- Drawer body of a floor robot: at least 250 ml of dust, 330 ml of water, level visible. Datum: robot centre, floor z 0, y forward; mm.
- Bay: sides ±87.6 at z 12, opening 0.6° upward; ledges z 12; front stops y −46.8; rear radius 152, cut flat at y −148 for the latch; lids above z 64.5.
- Air in, front: throat 70 wide, z 25.5–41; soft seal lands within x ±49.2, z 16.4–55.2.
- Air out, right: 29 hole, 44 gasket at (84, −73.3, 40), face turned 8°.
- Exhaust: the fan's duct blows rearward to vents in the rear wall, which is welded on. Its foam seal needs a rim on the right, out to (96.6, −113), z 26.3–64.5, turned 8°; the bay's side is notched for it.
- Filter: 49.4 × 42.6 × 16.3, upright before that hole.
- Pump: 14 × 20 × 28, dry, outlet down at (−78.5, −57.5); 4 mm tube from the water, through its wall at y −57.5, z 61. Contact block: 14 wide, x −73, above z 54.
- Dust lid: 4 mm pins, x −38.9, z 62.3; catch in front, 8 wide, x 68, hooks under a bead at z 57.5.
- Mop plate: pegs 3.8 × 5 at (±45, −122); hooks 8 wide, x ±70.5, z 19.
- Suction 2,500 Pa. 100,000 yearly.

The level must show, and the box gets dropped in sinks, so it is clear polycarbonate with 2 mm walls.

Three rooms open upward, so three plain cores form them. Dust lies front right, between throat and fan. Water fills the rear and the left side, behind a 2.4 mm divider. The pump has a dry corner at the front left, behind walls 1.5 mm thick at the top and 2.6 mm at the foot. The water room covers about 78 cm² and is 50 mm deep, roughly 380 ml after draft.

The outside leans 0.6 degrees like the bay, which leaves about 0.15 mm a side to guide it. The right wall follows the 8 degree face, so it closes on the gasket like a wedge.

Suction hardly loads it: 0.0025 MPa on a dust floor 53.5 mm wide and 2 mm thick gives about 1 MPa.

Upright ribs guide the filter, and a low key stops it going in upside down. The sockets for the mop's pegs are blind, so they can't leak. Notches for contacts, lid pin and fingertip widen upward by 3 degrees, so the mould closes on them cleanly.

The model, in FreeCAD:

```python
"""Container."""

import math

import FreeCAD as App
import Part
from FreeCAD import Vector

WALL = 2
PLATE = 3
RIB = 1.6
DRAFT, SHUT_OFF = 0.6, 3  # lean of the walls, and of the edges along which the mould's halves meet
CORNER_R = WALL / 2
BELLY_Z = 9  # ground clearance
FLOOR_Z = BELLY_Z + PLATE
THROAT_W = 70
THROAT_LOW = 25.5
INLET_HIGH = 45
SLANT = 8  # the container closes on the gasket like a wedge; fan and filter are placed square to that wall
FAN_X = 93
FAN_Y = -73
FAN_Z = 40
FAN_INLET = 29
FAN_OUTLET = -27
DUCT_L = 11.5
DUCT_SEAL = 4
PLENUM_Y = FAN_Y + FAN_OUTLET - DUCT_L - 0.72 * DUCT_SEAL
PLENUM_LOW = 23.7
SHELF_T = 2.6
BIN_HALF = 88
BIN_FRONT = -46.5
BIN_R = 152
BIN_BACK = -148
BIN_TOP = 64.5
DUST_LEFT, DUST_BACK, DIVIDER, ROOM_CORNER = -44, -102, 2.4, 1.9
PUMP = (-78.5, -57.5)
PUMP_BAY = (-59.8, -66.5)
TUBE_TOP = 61
PUMP_Z = FLOOR_Z + WALL + 2
TUBE_SEAT = 3.5
TUBE_NOTCH = 6
CONTACT_X = -73
CONTACT_W = 14
CONTACT_LOW = 54
FILTER_X = 66.4
FILTER_W = 49.4
FILTER_H = 42.6
FILTER_TAB = 10
LID_HINGE_X = -38.9
LID_HINGE_Z = 62.3
LID_PIN_D = 4
LID_GRIP = (86.5, -64)
LID_CATCH_X = 68
LID_CATCH_W = 8
LID_CATCH_Z = 57.5
LID_BEAD = 0.6
MOP_PEG, MOP_PEG_D, MOP_CLIP_X, MOP_CLIP_W, MOP_CLIP_Z = (45, -122), 3.8, 70.5, 8, 19


def pair(*places):
    """The places on the right, each followed by its twin on the left."""
    return [(side * x, y) for x, y in places for side in (1, -1)]


def polar(radius, angle, about=(0, 0)):
    return about[0] + radius * math.cos(math.radians(angle)), about[1] + radius * math.sin(math.radians(angle))


def swung(point, about, angle):
    dx, dy = point[0] - about[0], point[1] - about[1]
    return polar(math.hypot(dx, dy), math.degrees(math.atan2(dy, dx)) + angle, about)


def lean(height, angle=DRAFT):
    return height * math.tan(math.radians(angle))


def corner(x, y, a0, a1, radius=0):
    """A corner of a counter-clockwise outline, as an arc: centre, radius, and the directions in which
    the sides before and after it face. The radius is negative where the outline turns inward."""
    cx, cy = polar(-radius / math.cos(math.radians(a1 - a0) / 2), (a0 + a1) / 2, (x, y))
    return cx, cy, radius, a0, a1


def span(x0, x1, y0, y1, radius=0):
    return [corner(x0, y0, 180, 270, radius), corner(x1, y0, -90, 0, radius),
            corner(x1, y1, 0, 90, radius), corner(x0, y1, 90, 180, radius)]


def pad(length, width, x, y):
    """A rectangle about its middle."""
    return span(x - length / 2, x + length / 2, y - width / 2, y + width / 2)


def rim(outline, inset, z):
    """Start, middle and end of each corner of an outline that is moved inward."""
    points = []
    for x, y, radius, a0, a1 in outline:
        middle = (a0 + a1) / 2
        if radius:
            places = [polar(radius - inset, a, (x, y)) for a in (a0, middle, a1)]
        else:
            places = [polar(-inset / math.cos(math.radians(a1 - a0) / 2), middle, (x, y))] * 3
        points.append([Vector(px, py, z) for px, py in places])
    return points


def filled(shell):
    """The solid inside a closed shell, with its faces turned outward."""
    if shell.Volume < 0:
        shell.reverse()
    solid = Part.Solid(shell)
    solid.Orientation = "Forward"
    return solid


def prism(outline, start, end, angle=DRAFT):
    """A solid on an outline, from height start to end. It narrows toward the end by the draft angle."""
    near = rim(outline, 0, start)
    far = rim(outline, lean(abs(end - start), angle), end)
    faces = []
    for i, (x, y, radius, a0, a1) in enumerate(outline):
        if radius:
            line = Part.makeLine(near[i][0], far[i][0])
            faces.append(line.revolve(Vector(x, y, 0), Vector(0, 0, math.copysign(1, a1 - a0)), abs(a1 - a0)))
        j = (i + 1) % len(outline)
        a, b, c, d = near[i][2], near[j][0], far[j][0], far[i][2]
        if a.distanceToPoint(b) > 1e-6:
            faces.append(Part.Face(Part.makePolygon([a, b, c, d, a])))
    for points in (near, far):
        edges = []
        for i, (first, middle, last) in enumerate(points):
            if outline[i][2]:
                edges.append(Part.Arc(first, middle, last).toShape())
            following = points[(i + 1) % len(points)][0]
            if last.distanceToPoint(following) > 1e-6:
                edges.append(Part.makeLine(last, following))
        faces.append(Part.Face(Part.Wire(edges)))
    return filled(Part.Shell(faces))


def edges_at(shape, z):
    return [e for e in shape.Edges if abs(e.CenterOfMass.z - z) < 0.001]


def rounded(solid, end, radius=CORNER_R):
    """The solid with a radius round its far end."""
    return filled(solid.makeFillet(radius, edges_at(solid, end)).Shells[0])


def joints(body, rib):
    """The long edges that run up a wall where a rib meets it."""
    found = []
    for edge in body.Edges:
        middle = edge.CenterOfMass
        if edge.BoundBox.ZLength > 20 and rib.isInside(middle, 0.001, True):
            if all(e.distToShape(Part.Vertex(middle))[0] > 0.01 for e in rib.Edges):
                found.append(edge)
    return found


def cylinder(diameter, place, start, end):
    return Part.makeCylinder(diameter / 2, end - start, Vector(place[0], place[1], start))


def slanted(shape):
    """Turns what stands square to the container's slanted wall."""
    return shape.rotated(Vector(BIN_HALF, DUST_BACK, 0), Vector(0, 0, 1), SLANT)


def slant_x(y, inset=0.0):
    """Where the slanted wall is at y."""
    angle = math.radians(SLANT)
    return BIN_HALF - inset / math.cos(angle) - (y - DUST_BACK) * math.tan(angle)


def bin_body():
    plan = [corner(-BIN_HALF, BIN_BACK, 180, 270), corner(BIN_HALF, BIN_BACK, -90, 0),
            corner(BIN_HALF, DUST_BACK, 0, SLANT),
            corner(slant_x(BIN_FRONT), BIN_FRONT, SLANT, 90, 3.5), corner(-BIN_HALF, BIN_FRONT, 90, 180, 3.5)]
    height = BIN_TOP - FLOOR_Z
    cone = Part.makeCone(BIN_R - lean(height), BIN_R, height, Vector(0, 0, FLOOR_Z))
    return prism(plan, BIN_TOP, FLOOR_Z).common(cone).Solids[0]


def water_room():
    r = ROOM_CORNER
    half, back, front, big = BIN_HALF - WALL, BIN_BACK + WALL, BIN_FRONT - WALL, BIN_R - WALL
    dust_x, dust_y = DUST_LEFT - DIVIDER, DUST_BACK - DIVIDER
    pump_x, pump_y = PUMP_BAY[0] + 1.5, PUMP_BAY[1] - 1.5
    # centres of the corners at both ends of the round back wall
    x1, y1 = math.sqrt((big - r) ** 2 - (back + r) ** 2), back + r
    x2, y2 = half - r, -math.sqrt((big - r) ** 2 - (half - r) ** 2)
    a1, a2 = math.degrees(math.atan2(y1, x1)), math.degrees(math.atan2(y2, x2))
    return [(x1, y1, r, -90, a1), (0, 0, big, a1, a2), (x2, y2, r, a2, 0),
            corner(half, dust_y, 0, 90, r), corner(dust_x, dust_y, 90, 0, -r),
            corner(dust_x, front, 0, 90, r), corner(pump_x, front, 90, 180, r),
            corner(pump_x, pump_y, 180, 90, -r), corner(-half, pump_y, 90, 180, r),
            (-x2, y2, r, 180, 180 - a2), (0, 0, big, 180 - a2, 180 - a1), (-x1, y1, r, 180 - a1, 270)]


def bin_inlet(reach):
    throat = prism(span(-THROAT_W / 2, THROAT_W / 2, THROAT_LOW - 1.5, INLET_HIGH, 3), -BIN_FRONT - reach, -BIN_FRONT + WALL + 1, 0)
    return throat.rotated(Vector(0, 0, 0), Vector(1, 0, 0), 90)


def bin_outlet(reach):
    x, y = swung((BIN_HALF - 1, FAN_Y), (BIN_HALF, DUST_BACK), SLANT)
    start = x - 2 * WALL
    return Part.makeCylinder(FAN_INLET / 2, BIN_HALF + reach - start, Vector(start, y, FAN_Z), Vector(1, 0, 0))


def clip_seats(reach):
    """Recesses in the front wall, for the mop plate's hooks."""
    width = MOP_CLIP_W + 0.8
    return [Part.makeBox(width, reach + 1.2, 3.6, Vector(x - width / 2, BIN_FRONT - 1.2, MOP_CLIP_Z)) for x in (MOP_CLIP_X, -MOP_CLIP_X)]


def bin_notches():
    """For the contact block, the front pin of the lid, and the fingertip that lifts the lid."""
    return [prism(pad(CONTACT_W + 0.2, 6, CONTACT_X, BIN_FRONT), CONTACT_LOW, BIN_TOP, -SHUT_OFF),
            prism(pad(LID_PIN_D + 0.05, 6, LID_HINGE_X, BIN_FRONT), LID_HINGE_Z - LID_PIN_D / 2 - 0.1, BIN_TOP, -SHUT_OFF),
            slanted(prism(pad(6, 11.6, BIN_HALF, LID_GRIP[1] + 7), BIN_TOP - 3.5, BIN_TOP, -SHUT_OFF))]


def dust_outline():
    front = BIN_FRONT - WALL
    return [corner(DUST_LEFT, DUST_BACK, 180, 270, ROOM_CORNER),
            corner(slant_x(DUST_BACK, WALL), DUST_BACK, -90, SLANT, ROOM_CORNER),
            corner(slant_x(front, WALL), front, SLANT, 90, ROOM_CORNER),
            corner(DUST_LEFT, front, 90, 180, ROOM_CORNER)]


def tube_seat():
    """Where the pump's tube passes the water's wall, squeezed by 12 %."""
    return Part.makeCylinder(TUBE_SEAT / 2, 5, Vector(PUMP_BAY[0] - 1, PUMP[1], TUBE_TOP), Vector(1, 0, 0))


bottom, inner_front = FLOOR_Z + WALL, BIN_FRONT - WALL
container = rounded(bin_body(), FLOOR_Z, WALL)
for room in (dust_outline(), water_room()):
    container = container.cut(rounded(prism(room, BIN_TOP, bottom), bottom))

# guides of the filter
guide = slanted(prism(pad(2.4, 7.4, FILTER_X - 1.2, FAN_Y + FILTER_W / 2 + 1.1), bottom, bottom + FILTER_H - 1))
container = container.fuse(guide).removeSplitter()
container = container.makeFillet(RIB / 2, joints(container, guide))
guide = slanted(prism(pad(2.4, 4.6, FILTER_X - 1.2, FAN_Y - FILTER_W / 2 + 0.4), bottom, bottom + FILTER_H - 1))
container = container.fuse(guide).removeSplitter()
left = min(joints(container, guide), key=lambda e: e.CenterOfMass.x)
container = container.makeFillet(RIB / 2, [left])  # the filter lies in its other corner
guide = slanted(prism(pad(2.4, 3, FILTER_X + 4, FAN_Y - FILTER_W / 2 - 1.5), bottom, bottom + FILTER_H - 1))
# key: the filter's tab lands on it, if that is put in upside down
key = slanted(prism(pad(RIB, 8, FILTER_X - FILTER_TAB / 2, FAN_Y + 4), bottom, bottom + 5))
container = container.fuse([guide, key]).removeSplitter()

# inner rim of the room behind the vents
vent_rim = slanted(prism(span(BIN_HALF - 3, FAN_X + 2, PLENUM_Y - WALL, PLENUM_Y + 0.2), BIN_TOP, PLENUM_LOW + SHELF_T))
container = container.fuse(vent_rim).removeSplitter()
container = container.makeFillet(RIB / 2, joints(container, vent_rim))

# bead for the lid's catch
bead = prism(pad(LID_CATCH_W + 2, 2 * LID_BEAD, LID_CATCH_X, BIN_FRONT), BIN_TOP, LID_CATCH_Z)
container = container.fuse(bead).removeSplitter()

# cradle of the pump, left standing in its bay
cradle = [prism(pad(2, 2.4, PUMP[0], y), bottom, bottom + 12) for y in (inner_front - 0.7, PUMP_BAY[1] + 0.7)]
cradle.append(cylinder(7, PUMP, bottom, PUMP_Z))
pump_bay = span(-BIN_HALF + WALL, PUMP_BAY[0], PUMP_BAY[1], inner_front, ROOM_CORNER)
pump_room = rounded(prism(pump_bay, BIN_TOP, bottom), bottom)
for support in cradle:
    pump_room = pump_room.cut(support)
container = container.cut(pump_room)

# blind, so that they hold water
peg_r = MOP_PEG_D / 2 + WALL
pegs = [Part.makeCone(peg_r, peg_r - lean(6), 6, Vector(x, y, bottom)) for x, y in pair(MOP_PEG)]
container = container.fuse(pegs).removeSplitter()
feet = [e for e in edges_at(container, bottom) if isinstance(e.Curve, Part.Circle) and abs(e.Curve.Radius - peg_r) < 0.001]
container = container.makeFillet(CORNER_R, feet)

hole_r = (MOP_PEG_D + 0.3) / 2
for x, y in pair(MOP_PEG):
    hole = Part.makeCone(hole_r, hole_r - lean(6), 6, Vector(x, y, FLOOR_Z))
    container = container.cut(rounded(hole, FLOOR_Z + 6))
    container = container.cut(Part.makeCone(hole_r + 0.5, hole_r - 0.05, 0.55, Vector(x, y, FLOOR_Z)))
container = container.cut(cylinder(3.5, PUMP, FLOOR_Z, PUMP_Z))
for opening in [bin_inlet(1), bin_outlet(1), *clip_seats(1), *bin_notches(), tube_seat()]:
    container = container.cut(opening)
container = container.cut(prism(pad(LID_PIN_D + 0.3, 2.6, LID_HINGE_X, DUST_BACK), LID_HINGE_Z - LID_PIN_D / 2 - 0.1, BIN_TOP, 0))
container = container.cut(prism(pad(5, TUBE_NOTCH, PUMP_BAY[0] + 0.75, PUMP[1]), BIN_TOP, TUBE_TOP))

result = container.removeSplitter()
Part.show(result)
```
